This part closes the rear of a robot's base and carries its sockets. Sizes are from the middle of the opening, seen from behind.

- It fits over a machined collar 179.3 mm wide and 97.3 mm high, with a wall of 8 mm, which stands 22 mm out of a flat shoulder.
- The collar has M5 threads 14 mm from the shoulder: two in its right side, 24 mm above and below the middle, and two in its top, 20 and 70 mm to the left.
- It carries two size 10B bulkhead housings: flange 93 x 43 mm, cut-out 60 x 35, four M4 screws at 83 x 32. They are 57 mm wide over their locking levers, which are worked by hand, and reach 16 mm behind the panel.
- It also carries a grease outlet with an M16 thread and an M5 earth stud.
- Coolant splash; plugs are pulled by hand.
- 400 a year.

A shallow box does this, so I cut it from 2 mm DC01 sheet, fold four flanges, weld the corners and paint it. Paint is kept off the inner face round the earth stud, so that the earth wire's lug and washer meet bare steel. It measures 184 x 102 x 28 mm. The inside is 0.7 mm larger than the collar each way. The cover seats on the two sides that have screws, and sealant fills the gap on the others. Left dry, the two seating sides would let coolant creep in between sheet and collar, so they get a thin film of the same sealant before the screws are tightened.

The housings stand upright, because lying down they would need 186 mm of width side by side, or 114 mm of height one above the other. They are 74 mm apart, which leaves 17 mm between the levers for fingers. That puts them 60 mm left and 14 mm right of the middle, and frees the right end for the grease outlet and the earth stud.

Two millimetres of sheet hold fewer than three turns of an M4 thread. The eight connector holes are therefore 5.4 mm, for clinch nuts. At that size their edges lie only 2.8 mm from the start of a bend, less than the usual twice the sheet, 4 mm, and folding can pull them oval. So I cut them at 3 mm, which leaves the full 4 mm, and open them to 5.4 mm after folding. The long flanges run past the short ones and close the corners to a 0.2 mm gap that sealant can bridge. Where the bends meet, though, folding leaves a notch 4 mm each way in each of the four outer corners, open to the inside, which would let coolant in. I fill these notches with weld and grind them flush before painting.

The part in CadQuery (millimetres):

```python
"""Connector cover. The origin is the middle of its outer face; seen from behind the robot, X looks up, Y to the right and Z into the base."""

import cadquery as cq

CLEAR = {3: 3.4, 4: 4.5, 5: 5.5, 6: 6.6, 8: 9, 10: 11}  # ISO 273, medium


def corners(u, v, centre=(0, 0)):
    return [(centre[0] + i * u, centre[1] + j * v) for i, j in ((1, 1), (-1, 1), (-1, -1), (1, -1))]


SHEET, BEND_R, CORNER_GAP = 2, 2, 0.2  # thickness, inside radius of the bends, gap between the flanges
CONNECTOR_COVER = (102, 184, 28)  # high, wide, deep
CONNECTOR_AT = (-310, 75)  # its outer face and its middle's height; this and the collar's screws are in the robot's axes: X forward, Y left, Z up from the floor
COLLAR_SCREW_X = -296
COLLAR_THREADS = [[(COLLAR_SCREW_X, CONNECTOR_AT[1] + z) for z in (-24, 24)],  # in the side: x, z
                  [(COLLAR_SCREW_X, y) for y in (20, 70)]]  # in the top: x, y
HAN_AT, HAN_WINDOW, HAN_SCREWS = [(0, -60), (0, 14)], (60, 35), (41.5, 16)  # signal and power
CLINCH = (4, 5.4, 0.9, 7.9, 2)  # self-clinching nut: thread, shank and its length, body and its height
HAN_HOLES = [p for centre in HAN_AT for p in corners(*HAN_SCREWS, centre)]  # cut at 3, and opened to CLINCH's shank after folding
OUTLET_HOLE = (-4, 66)
EARTH_STUD_HOLE = (28, 68)
CONNECTOR_COVER_HOLES = [[(z - CONNECTOR_AT[1], x - CONNECTOR_AT[0]) for x, z in COLLAR_THREADS[0]],
                         [(-y, x - CONNECTOR_AT[0]) for x, y in COLLAR_THREADS[1]]]


def block(length, width, bottom, top):
    return cq.Workplane("XY", origin=(0, 0, bottom)).box(length, width, top - bottom, centered=(True, True, False))


def folded_box(length, width, height):
    """A lid of sheet with four flanges; its outer face is z = 0. The long flanges run past the short ones; weld closes the corners where the bends meet."""
    bend = BEND_R + SHEET
    outside = (
        block(length, width, 0, height).edges("|Y and <Z").fillet(bend)
        .intersect(block(length, width, 0, height).edges("|X and <Z").fillet(bend))
    )
    # the inside stops short of the four corners below the flanges, which the weld fills
    inside = (
        block(length - 2 * SHEET, width - 2 * bend, SHEET, height).edges("|Y and <Z").fillet(BEND_R)
        .union(block(length - 2 * bend, width - 2 * SHEET, SHEET, height).edges("|X and <Z").fillet(BEND_R))
        .union(block(length - 2 * SHEET, width - 2 * SHEET, bend, height))
    )
    gaps = (
        cq.Workplane("XY", origin=(0, 0, bend))
        .rarray(length - 2 * SHEET - CORNER_GAP, width - SHEET, 2, 2)
        .rect(CORNER_GAP, SHEET)
        .extrude(height - bend)
    )
    return outside.cut(inside).cut(gaps)


windows = cq.Workplane("XY").pushPoints(HAN_AT).rect(*HAN_WINDOW).extrude(SHEET).edges("|Z").fillet(2)
face_holes = (
    cq.Workplane("XY")
    .pushPoints(HAN_HOLES).circle(CLINCH[1] / 2)
    .pushPoints([OUTLET_HOLE]).circle(16.2 / 2)
    .pushPoints([EARTH_STUD_HOLE]).circle(5 / 2)
    .extrude(SHEET)
)
side_holes = (
    cq.Workplane("XZ", origin=(0, CONNECTOR_COVER[1] / 2, 0))
    .pushPoints(CONNECTOR_COVER_HOLES[0]).circle(CLEAR[5] / 2)
    .extrude(SHEET)
)
top_holes = (
    cq.Workplane("YZ", origin=(CONNECTOR_COVER[0] / 2, 0, 0))
    .pushPoints(CONNECTOR_COVER_HOLES[1]).circle(CLEAR[5] / 2)
    .extrude(-SHEET)
)

cover = folded_box(*CONNECTOR_COVER).cut(windows).cut(face_holes).cut(side_holes).cut(top_holes)

result = cover
```
